- Function: lead a bundle of cables and hoses, about 21 mm across, up past a turning hoist arm to a lifting lid. The bundle slides 150 mm and twists through 90 degrees at each opening.
- Datum: the top of the baseplate.
- Holder: an aluminium block 37 mm high on the plate. It has an upright bore of 54 mm from 5 mm above the plate to its top, and of 48 mm below that.
- Under the block the bundle runs through a smooth guide with a 46 mm bore.
- Top end: takes a bought rubber edge ring with a plug for a 48 mm mouth and a 54 mm flange.
- Hoist arm: with the lid down it fills the height from 42 to 137 mm. It comes within 37 mm of the bore's axis.
- Only the bundle's rubbing loads it. Dry, under a warm hood.
- Build rate: 20 a year.

The bundle has to be fenced off from the arm for the arm's whole height. The tube therefore ends 146 mm above the baseplate, 9 mm higher than the arm with the lid down. At 54 mm across it stays about 10 mm clear of the arm.

It stands on the step in the block's bore, 5 mm up, so it is 141 mm long. The lowest 32 mm are a press fit, 54.06 mm in a 54 mm bore. That is ample for a part that only cables rub against, and it needs no screws in the bundle's way. Tube and block are both aluminium, so the fit stays the same when they warm.

The 48 mm bore suits the edge ring and continues the block's lower bore without a step.

I turn it from 6061 tube. Both mouths are chamfered 0.5 mm, inside and out, which leads the tube into the block and the ring into the tube.

The model, in OpenSCAD:

```openscad
// Cable tube. It is drawn upright from z = 0 at its lower end, which stands 5 mm above the top of the baseplate.
// DECK_Z, PLATE_Z and CABLE_TUBE_Z are heights above the floor; PLATE_Z is the top of the baseplate.

$fn = 192;

LEAD_IN = 0.5;
DECK_Z = 1110;
DECK_T = 2;
PLATE_Z = DECK_Z - DECK_T;
CABLE_TUBE_D = 54;
CABLE_TUBE_BORE = 48;
CABLE_TUBE_Z = [PLATE_Z + 5, 1254];

outside = CABLE_TUBE_D + 0.06;
inside = CABLE_TUBE_BORE;
length = CABLE_TUBE_Z[1] - CABLE_TUBE_Z[0];

// Wall section with a lead-in at all four corners, turned about the z axis.
module sleeve() {
    rotate_extrude()
        polygon([
            [inside / 2 + LEAD_IN, 0],
            [outside / 2 - LEAD_IN, 0],
            [outside / 2, LEAD_IN],
            [outside / 2, length - LEAD_IN],
            [outside / 2 - LEAD_IN, length],
            [inside / 2 + LEAD_IN, length],
            [inside / 2, length - LEAD_IN],
            [inside / 2, LEAD_IN]
        ]);
}

sleeve();
```
